- Surrounds and holds the 14 magnets of a small outrunner motor, and closes the magnetic path between them.
- Datum: the magnets' lower ends.
- The magnets are arcs 7 mm long, each spanning 21.5°, with radii of 11.25 and 12.87 mm and a mass of 0.39 g. They must be evenly spaced.
- A cap closes the top. Its spigot is 26.07 mm across and reaches down to the magnets' upper ends; the cap's shoulder is 8.2 mm above the datum and 27.6 mm in diameter.
- A fixed deck lies 2.4 mm below the datum and mustn't be touched.
- Speed 30,000 rpm.
- Used outdoors; 4,000 a year.

The magnetic path calls for iron, so the ring is free-cutting steel, turned from tube. It matches the cap at 27.6 mm outside and has a 25.4 mm bore.

Fourteen broached grooves, 0.2 mm deep and 22° wide, space the magnets without a jig and leave 0.9 mm of wall. Spinning, each magnet presses outward with 0.00039 × 0.0121 × 3,142² = 47 N. That makes about 104 N of hoop tension, 11 MPa over the wall, and the ring's own mass adds 14 MPa. Against spinning alone that is ample; the press fit at the cap strains the ring far more and has to be tested. Whether 0.9 mm carries all the flux has to be measured.

A 26 mm seat, 1.3 mm deep, takes the spigot with 0.07 mm of press. The lower edge hangs 1.9 mm below the magnets, 0.5 mm clear of the deck, which hinders grit and still lets air out. The steel is only blackened, so it needs a trace of oil after wet flights.

The part in CadQuery (millimetres):

```python
"""Rotor ring. Closes the magnets' flux path; its grooves space them.

The magnets' lower ends, the brief's datum, are at z = 6.9; the cap's end is up."""

from math import cos, radians, sin
import cadquery as cq

MOTOR_D = 27.6
RING_Z, RING_TOP, RING_ID = 5, 15.1, 25.4
RING_SEAT_D, RING_SEAT = 26, 1.3
POLES = 14
MAGNET_ID = 22.5
MAGNET_OD = 25.8
GROOVE_ARC = 22


def polar(radius, angle):
    return radius * cos(radians(angle)), radius * sin(radians(angle))


def sector(inner_d, outer_d, arc):
    return (
        cq.Workplane("XY", origin=(0, 0, RING_Z))
        .moveTo(*polar(inner_d / 2, -arc / 2))
        .lineTo(*polar(outer_d / 2, -arc / 2))
        .threePointArc((outer_d / 2, 0), polar(outer_d / 2, arc / 2))
        .lineTo(*polar(inner_d / 2, arc / 2))
        .threePointArc((inner_d / 2, 0), polar(inner_d / 2, -arc / 2))
        .close()
    )


groove = sector(MAGNET_ID, MAGNET_OD, GROOVE_ARC).extrude(RING_TOP - RING_Z)
ring = (
    cq.Workplane("XY", origin=(0, 0, RING_Z))
    .circle(MOTOR_D / 2)
    .circle(RING_ID / 2)
    .extrude(RING_TOP - RING_Z)
)
for i in range(POLES):
    ring = ring.cut(groove.rotate((0, 0, 0), (0, 0, 1), i * 360 / POLES))

seat = cq.Workplane("XY", origin=(0, 0, RING_TOP)).circle(RING_SEAT_D / 2).extrude(-RING_SEAT)

result = ring.cut(seat)
```
